A stay limits how far a heavy chamber door opens. A rod on the door slides through a guide on a swivelling arm, until a rubber buffer on the rod's end meets the guide.

- Rod: 10 mm, stroke about 206. It runs in bought dry bushes, 10 x 12 x 15 long.
- Arm: 5 mm plate of 304, whose straight edge lies 8 beside the rod's axis and whose underside lies 10 below it. The guide stays on that edge for good.
- The stay's two pivots pull along a line that runs up to 39 off the rod's axis at the guide. The rod must not jam.
- Buffer: 18 across, with a 10.5 bore. A door swung hard against it pulls with an estimated 2.1 kN, still to be tested.
- It works in the open above the door, without oil.
- One per machine, 12 machines a year.

Jamming decides the length. The off-centre pull tips the rod in its guide, and the bushes resist with a couple. With a bush at each end of a 60 mm guide, their middles are 45 apart, and the rod locks only at a friction of 45 / (2 x 39) = 0.58. Dry PTFE-lined bushes have about 0.2. If the two bushes stood end to end, 15 apart, it would lock at 0.19.

The hardest stop loads each bush with 2.1 x 39 / 45 = 1.8 kN, or 12 MPa on its 10 x 15.

I mill the guide from 304 bar, 16 x 20. Half the width brings its flat side to the arm's edge, and half the height brings its underside level with the arm's, so the weld has a square joint. The square end is the buffer's stop.

One 12 mm bore runs through and takes both bushes. Only 2 of wall stands beside it, and welding distorts that, so the bore is reamed afterwards.

The part in CadQuery (millimetres):

```python
"""Stay guide."""

import cadquery as cq

GUIDE = (60, 16, 20)
GUIDE_BORE = 12

result = (
    cq.Workplane("XY")
    .rect(*GUIDE[1:])
    .circle(GUIDE_BORE / 2)
    .extrude(-GUIDE[0])
)
```
